A 3.3 kg air service unit can hang from the customer's bracket by the threaded neck of its regulator. This part holds it there. Heights are from the top of the 56.6 mm flange at the foot of the neck.
- Run on the neck's M42×2 thread, which is 22 mm long.
- Clamp a 3 mm plate with a 43 mm hole against the flange, and carry the unit's weight, 32 N.
- Go on and off over the fitted knob, 39.5 mm in diameter, so that the regulator stays assembled.
- Be tightened by hand, below the knob's rim at 23 mm.
- Leave two vent holes in the neck open; their lower edges are at 13.4 mm.
- Withstand 0 to 80 °C, compressor oil and the odd knock from a spanner.
- We need 8,000 a year.

The load is only 32 N, so a plastic ring is enough. It is moulded in acetal, which withstands the oil, on a threaded core that unscrews, so the thread needs no machining.

The crests of an M42×2 internal thread are 39.84 mm across. That passes the 39.5 mm knob with 0.17 mm a side, so the bracket can be fitted to a finished regulator.

The nut is 4.5 mm high, a little over two turns of thread. On a 3 mm plate its top is at 7.5 mm, 5.9 mm below the vents.

The flat underside reaches 56 mm diameter, which leaves a band 6.5 mm wide bearing round the 43 mm hole. The rim is 58.6 mm across and stands 9.5 mm out beyond the knob, where fingers can reach it. Its edges are bevelled above and below.

On a smooth, round rim oily fingers slip, and nothing keeps the nut from turning with the core as that unscrews. So the rim has 24 grip grooves, 3 mm wide and 1 mm deep, over its full height; they stay outside the 56 mm underside. The ribs in the mould that form them hold the nut while the core turns. The grooves widen slightly upward, so that the nut leaves these ribs freely.

The part in build123d (millimetres):

```python
"""Panel nut. Heights count from its underside, which lies 3 mm above the flange when the plate is fitted."""

from build123d import *

PANEL_THREAD = 42
UP = (0, 0, 1)


def facing(at, way):
    """A plane that looks along a way; its x is the product's x, or level and toward y where the way has a share of x."""
    return Plane(at, x_dir=(-way[1] / way[0], 1, 0) if way[0] else (1, 0, 0), z_dir=way)


def turned(profile, mode=Mode.ADD, at=(0, 0, 0), way=UP):
    """Revolves a profile of (radius, height)."""
    axis = facing(at, way)
    with BuildSketch(Plane(at, x_dir=axis.x_dir, z_dir=-axis.y_dir)) as section:
        Polygon(*profile, align=None)
    return revolve(section.sketch, Axis(at, way), mode=mode)


PANEL_NUT_H = 4.5

with BuildPart() as nut:
    turned([(PANEL_THREAD / 2, 0), (28, 0), (29.3, 0.6), (29.25, 3.2), (28.4, 3.8), (PANEL_THREAD / 2, PANEL_NUT_H)])
    groove = turned([(0, 0), (1.6, 0), (1.7, PANEL_NUT_H), (0, PANEL_NUT_H)], Mode.PRIVATE, (29.9, 0, 0))  # widens upward, to leave the mould
    add([Rot(Z=360 * k / 24) * groove for k in range(24)], mode=Mode.SUBTRACT)  # grip for fingers, and for the mould as its core unscrews

result = nut.part
```
